- Closes the inboard end of a drone's right outer wing panel and carries a servo door in its underside.
- Datum: the spar's centre at the panel's inboard face, on the chord line. Distances are aft (+) or ahead (−), then outboard.
- Through it pass: a spar 10 × 26 mm, centred 1.2 mm up; a 6 mm dowel at +34; a 12 mm plug at −84, 4 mm up; a 3 mm hinge wire at +62, drawn out with pliers.
- Skins, 1.2 mm thick, end at +57. Behind them the wing's end is open to the trailing edge at +158. The aileron starts 15.6 mm outboard.
- Door: 2 mm thick, −76 to −8, and 4.6 to 83.6 mm outboard, flush. M3 screws at −64 and −18, 9.6 and 78.6 mm outboard.
- The servo pushes with up to 123 N. 40 a year.

The door begins only 4.6 mm from the panel's end, so rib and door frame overlap. I make them one piece, sintered in PA12, because the frame follows the curved lower skin.

The rib is 13.6 mm thick, which leaves 2 mm to the aileron. Ahead of the skins' rear edge it fits inside them and is bonded. Behind that edge it grows to the full wing section and closes the end as far as the trailing edge.

The door lies in a recess 2 mm deep, round an opening of 59 × 63.5 mm. Four 9 mm bosses take melted-in M3 inserts, which share the servo's push. The spar's slot is 10.2 × 26.2 mm, and dowel and plug get 0.1 mm of play for glue. Round the hinge wire an 8 mm recess, 6 mm deep, lets pliers grip its end. Two windows pierce the rib.

CAD program (build123d, mm):

```python
"""Right servo rib, drawn as the left one and mirrored. The brief's datum lies at (-1030.4, 1030, 0); -x runs outboard, y aft and z up."""

from functools import cache
from build123d import *

SKIN = 1.2
RIM, GLUE = 0.08, 0.12  # half the bond line between two skins; bond line under a skin
HATCH_BOSS = 9
ROOT_X = 150
SEAM_X = 1030
TIP_X = 2220
LEADING_Y, TIP_SWEEP = 920, 83
ROOT_TRAIL, SEAM_TRAIL, TIP_TRAIL = 1218, 1188, 1130
ROOT_THICK, SEAM_THICK, TIP_THICK, CAMBER = 42, 40, 15, 0.28
JOINT_GAP = 0.2
COVE = 5
SPAR_Y = 1030
SPAR_Z = 1
AILERON_Y = 1092
SPAR_BOX = (40, 30, 1.8, 3)
JOINER = (36, 26, 5, 3)
JOINER_Z = SPAR_Z + (SPAR_BOX[1] - JOINER[1]) / 2 - SPAR_BOX[2]
OUTER_SPAR_T = 10
SEAM_DOWEL_Y = 1064
SEAM_PLUG = (946, 4)
PLUG_D = 12
SERVO_RIB_END = 1044
HINGE_WIRE = 3
DOOR, DOOR_T, DOOR_R = (1035, 1114, 954, 1022), 2, 4
DOOR_SCREWS = [(x, y) for x in (1040, 1109) for y in (966, 1012)]
OUTER_X = SEAM_X + 2 * JOINT_GAP
ADD = Mode.ADD
CUT = Mode.SUBTRACT
X = Vector(1, 0, 0)
Z = Vector(0, 0, 1)


def facing(at, way, across=None):
    """A place whose z points along way."""
    return Plane(origin=at, x_dir=across, z_dir=way).location


def block(x0, x1, y0, y1, z0, z1, mode=ADD, r=0):
    """A box between limits, its upright corners rounded by r."""
    box = Solid.make_box(abs(x1 - x0), abs(y1 - y0), abs(z1 - z0), Plane((min(x0, x1), min(y0, y1), min(z0, z1))))
    add(box.fillet(r, box.edges().filter_by(Axis.Z)) if r else box, mode=mode)


def rod(d, at, way, length, mode=ADD):
    add(Solid.make_cylinder(d / 2, length, Plane(origin=at, z_dir=way)), mode=mode)


def bore(d, at, way, length):
    rod(d, at, way, length, CUT)


def window(x0, x1, y0, y1, r, mode=CUT):
    with Locations(((x0 + x1) / 2, (y0 + y1) / 2)):
        RectangleRounded(abs(x1 - x0), abs(y1 - y0), r, mode=mode) if r else Rectangle(abs(x1 - x0), abs(y1 - y0), mode=mode)


def closed(*runs):
    """Runs of edges, joined end to end by straight lines where they leave a gap."""
    edges = []
    for run, after in zip(runs, runs[1:] + runs[:1]):
        edges += run
        if (run[-1] @ 1 - after[0] @ 0).length > 1e-4:
            edges.append(Edge.make_line(run[-1] @ 1, after[0] @ 0))
    return Wire(edges)


def backward(run):
    return [edge.reversed() for edge in run[::-1]]


def sheet(wire):
    """A face in the sketch plane that looks up."""
    face = Face(wire)
    return face if face.normal_at().Z > 0 else -face


@cache
def layer(curve, stations, side, outer, inner):
    """What lies between two depths on one side of a surface."""
    return Solid.make_loft([closed(curve(s, side, outer), backward(curve(s, side, inner))) for s in stations])


@cache
def whole(curve, stations, depth=0):
    """All that lies deeper than depth."""
    return Solid.make_loft([closed(curve(s, 1, depth, 0), backward(curve(s, -1, depth, 0))) for s in stations])


def solve(test, low, high):
    """Where test changes from true to false."""
    for _ in range(24):
        middle = (low + high) / 2
        low, high = (middle, high) if test(middle) else (low, middle)
    return low


def between(a, b, t):
    return a + (b - a) * t


def wing_plan(x):
    """Leading edge, trailing edge, thickness, camber and droop of a section."""
    if x <= SEAM_X:
        t = (x - ROOT_X) / (SEAM_X - ROOT_X)
        return LEADING_Y, between(ROOT_TRAIL, SEAM_TRAIL, t), between(ROOT_THICK, SEAM_THICK, t), CAMBER, 0
    t = (x - SEAM_X) / (TIP_X - SEAM_X)
    return LEADING_Y + TIP_SWEEP * t ** 2.5, between(SEAM_TRAIL, TIP_TRAIL, t), between(SEAM_THICK, TIP_THICK, t), CAMBER, 0


def foil_point(plan, x, v, side, depth=0):
    """On the aerofoil, at the fraction v * v of the chord."""
    lead, trail, thick, camber, droop = plan(x)
    def surface(v):
        u = v * v
        half = thick * v * (1 - u) * (1.42 - 0.38 * u) + (SKIN + RIM) * u
        return Vector(x, lead + u * (trail - SKIN - lead), droop + side * half + camber * (trail - lead) * u * max(1 - u / 0.68, 0) ** 3)
    along = (surface(v + 1e-4) - surface(v - 1e-4)).normalized()
    return surface(v) + Vector(0, along.Z, -along.Y) * side * depth


def foil_at(plan, x, y, side, depth=0):
    return foil_point(plan, x, solve(lambda v: foil_point(plan, x, v, side, depth).Y < y, 0, 1), side, depth)


def foil_points(plan, x, side, depth, end=None, rim=0):
    last = solve(lambda v: foil_point(plan, x, v, side, depth).Y < end, 0, 1) if end else 1
    points = [foil_point(plan, x, last * k / 16, side, depth) for k in range(17)]
    points[0] += Z * side * rim
    points[-1] = Vector(x, end, points[-1].Z) if end else Vector(x, points[-1].Y, side * rim) if depth else points[-1]
    return points


@cache
def foil(plan, end=None):
    """The curve function of an aerofoil, whole or cut off at the station end."""
    def curve(x, side, depth, rim=RIM):
        points = foil_points(plan, x, side, depth, end, rim)
        run = [Edge.make_spline(points, parameters=list(range(17)))]
        return run if end or depth else run + [Edge.make_line(points[-1], (x, plan(x)[1], plan(x)[4] + side * rim))]
    return curve


@cache
def under_wing(x, y):
    """A place on the left wing's lower skin, its z pointing out."""
    aft = foil_at(wing_plan, x, y + 1, -1) - foil_at(wing_plan, x, y - 1, -1)
    across = foil_at(wing_plan, x + 1, y, -1) - foil_at(wing_plan, x - 1, y, -1)
    return facing(foil_at(wing_plan, x, y, -1), aft.cross(across), aft)


def point_of(place, along=0):
    return (place * Pos(0, 0, along)).position


def way_of(place):
    return point_of(place, 1) - place.position


UNDER_SKIN = SKIN + GLUE
WING_BOX = foil(wing_plan, AILERON_Y - COVE)


def door_outline(grow=0):
    x0, x1, y0, y1 = DOOR
    face = sheet(Wire.make_polygon([(x0 - grow, y0 - grow), (x1 + grow, y0 - grow), (x1 + grow, y1 + grow), (x0 - grow, y1 + grow)]))
    return face.fillet_2d(DOOR_R + grow, face.vertices())


TONGUE_H = JOINER[1]


def end_rib(plan, hinge, x0, x1):
    """Inside the skins ahead of the control surface, and flush with them beside it."""
    add(whole(foil(plan, hinge - COVE + 2), (x0, x1), UNDER_SKIN))
    add(whole(foil(plan), (x0, x1)) & Solid.make_box(x1 - x0 + 2, 200, 60, Plane((x0 - 1, hinge - COVE + JOINT_GAP, -30))))


def door_screws():
    return [under_wing(x, y) for x, y in DOOR_SCREWS]


def make_left_servo_rib():
    """The outer panel's root rib, with the frame that carries the servo door."""
    x0, x1, y0, y1 = DOOR
    with BuildPart() as part:
        end_rib(wing_plan, AILERON_Y, OUTER_X, SERVO_RIB_END)
        sill = layer(WING_BOX, (OUTER_X + 1, x1 + 10), -1, UNDER_SKIN + 0.02, DOOR_T + 2.5)
        add(sill & Solid.make_box(x1 + 8 - SERVO_RIB_END + 2, y1 - y0 + 10.5, 30, Plane((SERVO_RIB_END - 2, y0 - 8, -30))))
        for place in door_screws():
            rod(HATCH_BOSS, point_of(place, -DOOR_T - 0.5), -way_of(place), 7)
        add(layer(WING_BOX, (OUTER_X - 1, x1 + 10), -1, -1, DOOR_T + 0.03) & Solid.extrude(door_outline(), Z * -40), mode=CUT)
        block(SERVO_RIB_END + 1, x1 - 10, y0 + 3, y1 - 1.5, -30, 0, CUT, 2)
        for place in door_screws():
            bore(4, place.position, -way_of(place), 8.5)
        with BuildSketch(Plane.YZ.offset(OUTER_X)):
            with Locations((SPAR_Y, JOINER_Z)):
                Rectangle(OUTER_SPAR_T + 0.2, TONGUE_H + 0.2)
            for d, at in ((PLUG_D + 0.1, SEAM_PLUG), (6.1, (SEAM_DOWEL_Y, 0)), (HINGE_WIRE + 0.1, (AILERON_Y, 0))):
                with Locations(at):
                    Circle(d / 2)
            window(966, 1012, -3, 13, 6, ADD)
            window(1104, 1136, -3.5, 3.5, 3, ADD)
        extrude(amount=SERVO_RIB_END - OUTER_X, mode=CUT)
        bore(8, (OUTER_X, AILERON_Y, 0), X, 6)  # for pliers, to draw the hinge wire
    return part.part


make = make_left_servo_rib

with BuildPart() as part:
    add(mirror(make(), Plane.YZ, mode=Mode.PRIVATE))

result = part.part
```
